This is the right-hand skin of a robot's body. Points are (y to the rear, height) in mm on its outer face.

- The face leans in 6 degrees. Front, top and rear covers end 16 mm under it, and there its outline leans 26 degrees at the front from (-262, 648), up to 1148 with an R45 corner. At the rear it leans 14 from (286, 648) to (182, 1065), then follows the rear cover through (168, 1081) and (179, 1104) to (168, 1148). Below, the skin ends 0.5 mm over a plinth, whose top is at 648.
- A frame sheet lies 10 mm under the face, with M4 threads at (178, 723), (54, 737), (13, 781) and (98, 1032). Two 25 mm bosses, cemented to the skin's back at (-168, 755) and (5, 665), are screwed to the sheet too.
- The frame's hand opening: (225, 734), (62, 754), (33, 785), (102, 990), (162, 990). A separate grey panel covers it and the screws. It slides 7 mm forward into place on hooks, one entering at (222, 721), and a 12 mm boss that ends at (135, 1022).
- Palm button: 22 mm barrel at (-18, 1039), 3 mm pin 23 above. Port: 122 x 62 oval at (-90, 689). Camera pane: 28 mm at (82, 1126).
- Four air slots, 8 high at 13.5 pitch, arrive from the front at 655.
- Outdoors; 100 a year.

At 100 a year a skin half a metre high is vacuum-formed from 3 mm ASA, which stands sun and rain, and then routed.

A rim turns in 16 mm to meet the neighbouring covers, with an R13 edge that the sheet can follow. The main feature is a hollow 7 mm deep. With the 3 mm wall its back lies exactly on the frame, 10 mm down, so four M4 screws clamp it without spacers, and the separate panel hides them. The front reaches 275 mm beyond them, so the two cemented bosses hold the skin to the frame as well.

The hollow's floor is cut out to match the frame's hand opening. Next to it are a slot for the lower hook and one of 21 x 14 mm, in which the 12 mm boss can slide its 7 mm.

The button gets a 22.3 mm hole and a 3.2 mm one for its pin. The camera looks through 22 mm, with a seat routed 0.5 mm deep for its pane, because formed sheet varies in thickness. The four air slots carry on round the front edge.

The part in FreeCAD (millimetres):

```python
"""Right side, drawn in the plane of its face: x runs to the front, y up the face from height 648, and z out of it."""

import math
import FreeCAD as App
import Part
from FreeCAD import Vector

WALL = 3  # of every vacuum-formed cover
SEAM = 0.4
BUTTON_HOLE = 22.3  # IEC 60947-5-1
BODY_Z, BODY_TOP = 648, 1148
BODY_FRONT = -262
BODY_REAR = 286
SIDE_LEAN, FRONT_LEAN, REAR_LEAN = 6, 26, 14
SIDE_DEPTH, SIDE_EDGE_R, BROW_R = 16, 13, 45
NAPE = ((168, BODY_TOP), (179, 1104), (168, 1081))
SHOULDER_Z = 1065
SIDE_HEM = 0.5  # the sides end so far over the plinth
SEAT = 0.5
HOLLOW_DEPTH = 7
HOLLOW_RIM = ((330, 665), (28, 684), (-80, 762), (68, 1068), (200, 1122), (330, 1122))
HOLLOW_FLOOR = ((330, 684), (44, 718), (-10, 776), (82, 1047), (200, 1096), (330, 1096))
LOCK_AT = (135, 1022)
HATCH_INSET, HATCH_TOP, SIDE_SCREW_INSET = 36, 990, 19  # under the grey panels
PANEL_SLIDE = 7
HOOK_REACH = 5
HOOK_W = 12
LOCK_D = 12
BUTTON_AT = (-18, 1039)
BUTTON_PIN_V, BUTTON_PIN_HOLE = 23, 3.2  # keeps the button from turning
BAND_Z = 1126
SIDE_CAMERA_Y, LENS_HOLE, LENS_PANE_D = 82, 22, 28
PORT_AT, PORT_L, PORT_H = (-90, 689), 122, 62
GRILLE_Z, GRILLE_PITCH, GRILLE_SLOT, GRILLE_ROWS, GRILLE_END = 655, 13.5, 8, 4, -170


def sin(degrees):
    return math.sin(math.radians(degrees))


def cos(degrees):
    return math.cos(math.radians(degrees))


def tan(degrees):
    return math.tan(math.radians(degrees))


UP = Vector(0, 0, 1)


def path(corners):
    """Straights and arcs through corners (x, y) or (x, y, radius), closed."""
    points, runs = [Vector(c[0], c[1], 0) for c in corners], []
    for k, (corner, point) in enumerate(zip(corners, points)):
        if len(corner) < 3 or not corner[2]:
            runs.append((point,))
            continue
        back = (points[k - 1] - point).normalize()
        on = (points[(k + 1) % len(points)] - point).normalize()
        half = back.getAngle(on) / 2
        leg = corner[2] / math.tan(half)
        middle = point + (back + on).normalize() * (corner[2] / math.sin(half) - corner[2])
        runs.append((point + back * leg, middle, point + on * leg))
    edges = []
    for k, run in enumerate(runs):
        if len(run) == 3:
            edges.append(Part.Arc(*run).toShape())
        following = runs[(k + 1) % len(runs)][0]
        if (following - run[-1]).Length > 1e-4:
            edges.append(Part.LineSegment(run[-1], following).toShape())
    return Part.Wire(edges)


def signed_area(corners):
    """Twice the area within corners, positive if they run counterclockwise."""
    return sum(a[0] * b[1] - a[1] * b[0] for a, b in zip(corners, [*corners[1:], corners[0]]))


def outline(corners):
    """The face within corners, looking along +z."""
    return Part.Face(path(list(corners) if signed_area(corners) > 0 else list(corners)[::-1]))


def shifted(corners, by):
    """The corners of a closed line that runs so far to the left of the given one; radii follow."""
    points, out = [Vector(c[0], c[1], 0) for c in corners], []
    for k, (corner, point) in enumerate(zip(corners, points)):
        a = (point - points[k - 1]).normalize()
        b = (points[(k + 1) % len(points)] - point).normalize()
        moved = point + Vector(-a.y - b.y, a.x + b.x, 0) * (by / (1 + a.dot(b)))
        radius = corner[2] - math.copysign(1, a.cross(b).z) * by if len(corner) > 2 and corner[2] else 0
        out.append((moved.x, moved.y, max(radius, 0)))
    return out


def inset(corners, by):
    """The corners of a closed outline, moved inward."""
    return shifted(corners, math.copysign(1, signed_area(corners)) * by)


def oblong(width, length, radius):
    return outline([(i * width / 2, j * length / 2, radius) for i, j in ((1, -1), (1, 1), (-1, 1), (-1, -1))])


def stadium(length, width):
    r = width / 2
    x = length / 2 - r
    return Part.Face(Part.Wire([
        Part.LineSegment(Vector(-x, -r, 0), Vector(x, -r, 0)).toShape(),
        Part.Arc(Vector(x, -r, 0), Vector(x + r, 0, 0), Vector(x, r, 0)).toShape(),
        Part.LineSegment(Vector(x, r, 0), Vector(-x, r, 0)).toShape(),
        Part.Arc(Vector(-x, r, 0), Vector(-x - r, 0, 0), Vector(-x, -r, 0)).toShape(),
    ]))


def disc(diameter):
    return Part.Face(Part.Wire([Part.makeCircle(diameter / 2)]))


def holes(piece, places, diameter, depth):
    """The piece with a hole down from each place."""
    for place in places:
        piece = piece.cut(Part.makeCylinder(diameter / 2, depth, place - UP * depth))
    return piece


def on_flank(side, corners, depth=0):
    """Corners (y, z) of the robot as they lie in a flank, so deep under its face."""
    return [(side * c[0], (c[1] - BODY_Z + depth * sin(SIDE_LEAN)) / cos(SIDE_LEAN), *c[2:]) for c in corners]


def spot(side, y, z):
    """A point (y, z) of the robot on the face of a flank."""
    u, v = on_flank(side, [(y, z)])[0]
    return Vector(u, v, 0)


def front_y(z):
    return BODY_FRONT + (z - BODY_Z) * tan(FRONT_LEAN)


def rear_y(z):
    return BODY_REAR - (z - BODY_Z) * tan(REAR_LEAN)


def body_profile(foot):
    """The body from the side, carried down to the height foot."""
    r = SIDE_EDGE_R + 2
    return [(rear_y(foot), foot), (rear_y(SHOULDER_Z), SHOULDER_Z, r), (*NAPE[2], 4), (*NAPE[1], r), (*NAPE[0], r), (front_y(BODY_TOP), BODY_TOP, BROW_R), (front_y(foot), foot)]


def grey_corners():
    """The six corners of a grey panel, as (y, z)."""
    floor = inset(HOLLOW_FLOOR, 1.5)

    def on_edge(a, b, y):
        return y, a[1] + (b[1] - a[1]) * (y - a[0]) / (b[0] - a[0])

    top = on_edge(floor[3], floor[4], NAPE[2][0] - 1)
    foot = on_edge(floor[1], floor[0], rear_y(HOLLOW_FLOOR[0][1] + 8) - 2)
    return [(*foot, 12), (*floor[1][:2], 15), (*floor[2][:2], 13), (*floor[3][:2], 23), (*top, 12), (rear_y(SHOULDER_Z - 4) - 2, SHOULDER_Z - 4, 12)]


def hatch_corners():
    """Under a grey panel: the way to the computers, fuses and inner screws, as (y, z)"""
    corners = grey_corners()
    foot, chin, knee, front, rear = (Vector(c[0], c[1], 0) for c in inset([*corners[:4], corners[5]], HATCH_INSET))
    tops = [a + (b - a) * ((HATCH_TOP - a.y) / (b.y - a.y)) for a, b in ((knee, front), (foot, rear))]
    return [(p.x, p.y, 10) for p in (foot, chin, knee, *tops)]


def service_window(side):
    return outline(on_flank(side, hatch_corners()))


def side_screws(side):
    """The screws under a grey panel, in the side's coordinates."""
    ring = inset(grey_corners(), SIDE_SCREW_INSET)
    return [Vector(u, v, -HOLLOW_DEPTH) for u, v in on_flank(side, [(ring[0][0] - 70, ring[0][1] + 9), *(c[:2] for c in ring[1:4])])]


def panel_lock(side):
    return spot(side, *LOCK_AT)


def side_lens(side):
    return spot(side, SIDE_CAMERA_Y, BAND_Z)


def hook_slot(side):
    """The slot under the window, for the panel's third hook."""
    length = 2 * HOOK_REACH + PANEL_SLIDE
    foot = on_flank(side, hatch_corners())[0]
    hook = Vector(foot[0] - side * 12, foot[1] - 13, 0)
    return oblong(length, HOOK_W + 7, 3.2).translated(hook + Vector(side * length / 2, 0, 0))


def lock_slot(side):
    return stadium(LOCK_D + PANEL_SLIDE + 2, LOCK_D + 2).translated(panel_lock(side) + Vector(side * PANEL_SLIDE / 2, 0, 0))


def side_body(side, wall=0, foot=BODY_Z - 30, depth=SIDE_DEPTH):
    """One side of the body with the hollow for its grey panel, as a solid that lies wall under the outside."""
    def ring(corners, radii, by, z):
        face = outline(inset(on_flank(side, [(*c, r) for c, r in zip(corners, radii)]), by))
        return face.OuterWire.translated(Vector(0, 0, z))

    profile = outline(inset(on_flank(side, body_profile(foot), SIDE_DEPTH), wall))
    body = profile.translated(Vector(0, 0, -depth)).extrude(Vector(0, 0, depth - wall))
    face = max(body.Faces, key=lambda f: f.CenterOfMass.z)
    body = body.makeFillet(SIDE_EDGE_R - wall, sorted(face.Edges, key=lambda e: e.CenterOfMass.y)[1:])
    rim = ring(HOLLOW_RIM, (0, 40, 35, 20, 0, 0), -wall / 6, 0.3 - wall)
    floor = ring(HOLLOW_FLOOR, (0, 16, 14, 24, 0, 0), -wall / 6, -HOLLOW_DEPTH - wall)
    body = body.cut(Part.makeLoft([rim, floor], True, True))
    if not wall:  # the sheet draws over the hollow's rear edge and breaks it
        low, high = (Vector(c[0], c[1], -HOLLOW_DEPTH) for c in on_flank(side, [(rear_y(z), z) for z in (HOLLOW_FLOOR[0][1] + 7, SHOULDER_Z + 8)], SIDE_DEPTH))
        across = (high - low).cross(UP).normalize() * side
        section = [low + across * x + UP * y for x, y in ((-3.4, 0.6), (0.3, -1.8), (0.3, 0.6))]
        body = body.cut(Part.Face(Part.makePolygon([*section, section[0]])).extrude(high - low))
    return body


def side_cuts(side):
    """What the router takes out of a side: (outline, depth)."""
    cuts = [(disc(LENS_HOLE).translated(side_lens(side)), SIDE_DEPTH)]
    for row in range(GRILLE_ROWS):
        z = GRILLE_Z + row * GRILLE_PITCH
        end, start = GRILLE_END - (GRILLE_ROWS - 1 - row) * 3, BODY_FRONT - 12
        cuts.append((stadium(end - start, GRILLE_SLOT).translated(spot(side, (start + end) / 2, z + 1.5)), SIDE_DEPTH - 4.5))
    for y in (BODY_FRONT, BODY_REAR):
        cuts.append((oblong(34, 14, 4).translated(Vector(side * y, -5, 0)), SIDE_DEPTH))
    if side < 0:
        cuts += [(disc(BUTTON_HOLE).translated(spot(side, *BUTTON_AT)), SIDE_DEPTH), (stadium(PORT_L, PORT_H).translated(spot(side, *PORT_AT)), SIDE_DEPTH)]
    return cuts


BUTTON_PIN = spot(-1, *BUTTON_AT) + Vector(0, BUTTON_PIN_V, 0)


side = -1

shell = side_body(side).cut(side_body(side, WALL, BODY_Z - 40, SIDE_DEPTH + 5))
shell = shell.cut(Part.makeBox(800, 100, 100, Vector(-400, SIDE_HEM - 100, -50)))
for cut, depth in side_cuts(side):
    shell = shell.cut(cut.translated(Vector(0, 0, -depth)).extrude(Vector(0, 0, depth + 1)))
for opening in (service_window(side), hook_slot(side), lock_slot(side)):
    shell = shell.cut(opening.extrude(Vector(0, 0, -SIDE_DEPTH)))
shell = holes(shell, side_screws(side), 4.5, WALL)
shell = holes(shell, [side_lens(side)], LENS_PANE_D + 2 * SEAM, SEAT)
if side < 0:
    shell = holes(shell, [BUTTON_PIN], BUTTON_PIN_HOLE, WALL)

result = shell.removeSplitter()
Part.show(result)
```
